We need the piece that joins a servo motor to the reducer above it, on one vertical axis, and keeps the reducer's grease in. Datum: the reducer's lower face, z up.

- Reducer: Ø120 bore for centring; M6 threads on a 154 mm circle, in pairs 15° either side of each quarter; an O-ring in its face at Ø128 to 133.
- Motor: 130 mm square flange at z = -26, Ø110 pilot 3 mm high, four M8 screws on a 145 mm circle at the corners.
- Input gear: Ø35 hub on the axis, running in a 35 x 52 x 7 lip seal.

Old grease must leave sideways through an M12 x 1.5 plug, which is reached through an M20 access hole in the wall round the drive, on the -y side at z = -13. The finished drive is lowered through a Ø170 bore. The motor weighs 10 kg and gives 19 N m at its peak. Volume: 500 a year.

With 10 kg and 19 N m to carry, alignment matters more than strength. Every main surface is round, so the part is turned from 6061 bar, Ø169 to pass the Ø170 bore. A Ø119.98 spigot, 3.5 mm high, centres it in the reducer, and the Ø110 recess centres the motor. These lie on opposite faces and need two chuckings, so the recess is held to 0.03 mm from the spigot.

The lip seal sits in a Ø52 seat at the reducer's end, above a Ø40 bore that clears the gear's hub. Eight M6 screws pass beside the motor's flat sides, so the motor comes off without disturbing them. The M8 threads are blind, 18 mm deep.

For the grease, a 5 mm hole drops from the spigot at radius 35 and meets a radial way to the M12 thread in the rim.

CAD program (build123d, mm):

```python
"""Shoulder adapter."""

import math
from collections import namedtuple
from build123d import *

LEAD_IN = 0.5
PITCH = {3: 0.5, 4: 0.7, 5: 0.8, 6: 1, 8: 1.25, 10: 1.5, 12: 1.75}
CLEARANCE = {3: 3.4, 4: 4.5, 5: 5.5, 6: 6.6, 8: 9, 10: 11, 16: 18}
Reducer = namedtuple("Reducer", "case flange flange_at flange_high bolts bolt_count output output_bolts output_size output_count pilot adapter_bolts length ring")
SHOULDER_REDUCER = Reducer(170, 200, 27, 22, 186, 12, 140, 108, 10, 12, 120, 154, 73, 128)  # cycloidal, size 100
Motor = namedtuple("Motor", "frame flange pilot bolts screw shaft shaft_length stator brake encoder rotor")
SHOULDER_MOTOR = Motor(130, 14, 110, 145, 8, 22, 55, 160, 0, 32, 76)  # 130 frame, 2 kW
MOTOR_PILOT = 3  # height
ADAPTER_HEIGHT = 26
ADAPTER_SPIGOT = 3.5
ADAPTER_BORE = 40
SPIGOT_PLAY = 0.02
GREASE_OUTLET = (6, 35)  # diameter of the radial way, and how far off the axis the hole in the spigot meets it; that hole is 1 mm narrower
SEAL = (35, 52, 7)  # DIN 3760 A
UP, DOWN = (0, 0, 1), (0, 0, -1)


def sin(angle):
    return math.sin(math.radians(angle))


def cos(angle):
    return math.cos(math.radians(angle))


def tan(angle):
    return math.tan(math.radians(angle))


def polar(radius, angles, z=0, x=0):
    return [(x + radius * cos(a), radius * sin(a), z) for a in angles]


def spaced(count, first=0):
    return [first + k * 360 / count for k in range(count)]


def rounded(corners, grow=0):
    """A polygon of anticlockwise (x, y) or (x, y, radius) corners, moved outward by grow."""
    points, pieces = [Vector(*c[:2]) for c in corners], []
    for k, corner in enumerate(corners):
        a, b = (points[k] - points[k - 1]).normalized(), (points[(k + 1) % len(points)] - points[k]).normalized()
        turn = math.degrees(math.atan2(a.cross(b).Z, a.dot(b)))
        outward = Vector(a.Y + b.Y, -a.X - b.X).normalized()
        tip = points[k] + outward * (grow / cos(turn / 2))
        radius = max(corner[2] + math.copysign(1, turn) * grow, 0.5) if len(corner) > 2 else 0
        run, bulge = radius * tan(abs(turn) / 2), radius * (1 / cos(turn / 2) - 1)
        pieces.append((tip - a * run, tip - outward * math.copysign(bulge, turn), tip + b * run, radius))
    edges = []
    for (start, middle, end, radius), following in zip(pieces, pieces[1:] + pieces[:1]):
        edges += [Edge.make_three_point_arc(start, middle, end)] if radius else []
        edges += [Edge.make_line(end, following[0])] if (following[0] - end).length > 1e-6 else []
    return Wire(edges)


def turned(corners, x=0, y=0):
    """A profile in radius and z, revolved about an upright axis."""
    return Pos(x, y) * Solid.revolve(Plane.XZ * Face(rounded(corners)), 360, Axis.Z)


def facing(point, way):
    """The place whose z axis points along way."""
    return Plane(origin=point, z_dir=way).location


class Holes(namedtuple("Holes", "at way d depth thread through pitch sink", defaults=(False, False, None, 0))):
    """Like holes, from the points at along way. depth is that of the thread or of the full diameter; sink is a countersink's diameter."""

    @property
    def step(self):
        return self.pitch or PITCH[self.d]

    @property
    def drill(self):
        return round(self.d - self.step + 0.01, 1) if self.thread else self.d

    @property
    def drilled(self):
        return self.depth + (2 * self.step if self.thread and not self.through else 0)

    def rooms(self):
        r, core = self.d / 2, self.drill / 2
        mouth = [(self.sink / 2, -0.01), (self.sink / 2, 0), (r, self.sink / 2 - r)] if self.sink else [(r, -0.01)]
        pilot = [(core, self.depth), (core, self.drilled)] if self.drilled > self.depth else []
        tip = self.depth if self.through else self.drilled + core / tan(59)
        room = turned([(0, -0.01), *mouth, (r, self.depth), *pilot, (0, tip)])
        return [facing(point, self.way) * room for point in self.at]


def tapped(at, way, size, depth, **more):
    return Holes(at, way, size, depth, thread=True, **more)


def cleared(at, way, size, depth, **more):
    return Holes(at, way, CLEARANCE[size], depth, through=True, **more)


ADAPTER_ANGLES = [a + side * 15 for a in spaced(4) for side in (-1, 1)]
CORNERS = spaced(4, 45)
SEAL_FLOOR = ADAPTER_SPIGOT - SEAL[2] - 0.5


def adapter_holes(reducer, motor):
    return (
        cleared(polar(reducer.adapter_bolts / 2, ADAPTER_ANGLES, -ADAPTER_HEIGHT), UP, 6, ADAPTER_HEIGHT),
        tapped(polar(motor.bolts / 2, CORNERS, -ADAPTER_HEIGHT), UP, motor.screw, 2 * motor.screw + 2),
    )


def outlet_holes(reducer):
    """The grease outlet, on the -y side: the M12 plug's thread, the way inward, and the way up into the reducer."""
    (d, at), rim, z = GREASE_OUTLET, (reducer.case - 1) / 2, -ADAPTER_HEIGHT / 2
    return (
        tapped([(0, -rim, z)], (0, 1, 0), 12, 14.5, pitch=1.5, sink=14),
        Holes([(0, 16 - rim, z)], (0, 1, 0), d, rim - 15 - at),
        Holes([(0, -at, ADAPTER_SPIGOT)], DOWN, d - 1, ADAPTER_SPIGOT - z),
    )


def adapter_profile(reducer, motor):
    """Outside and inside, each from the motor's face to the spigot's end."""
    rim, spigot, pilot, seal, low, c = (reducer.case - 1) / 2, (reducer.pilot - SPIGOT_PLAY) / 2, motor.pilot / 2, SEAL[1] / 2, -ADAPTER_HEIGHT, LEAD_IN
    floor = low + MOTOR_PILOT + 1
    outside = [(rim - c, low), (rim, low + c), (rim, -c), (rim - c, 0), (spigot, 0), (spigot, ADAPTER_SPIGOT - c), (spigot - c, ADAPTER_SPIGOT)]
    inside = [(pilot + c, low), (pilot, low + c), (pilot, floor), (ADAPTER_BORE / 2, floor), (ADAPTER_BORE / 2, SEAL_FLOOR), (seal, SEAL_FLOOR), (seal, ADAPTER_SPIGOT - c), (seal + c, ADAPTER_SPIGOT)]
    return outside, inside


reducer = SHOULDER_REDUCER
motor = SHOULDER_MOTOR

outside, inside = adapter_profile(reducer, motor)
with BuildPart() as adapter:
    with BuildSketch(Plane.XZ):
        Polygon(*outside, *inside[::-1], align=None)
    revolve(axis=Axis.Z)
    for holes in (*adapter_holes(reducer, motor), *outlet_holes(reducer)):
        add(holes.rooms(), mode=Mode.SUBTRACT)

result = adapter.part
```
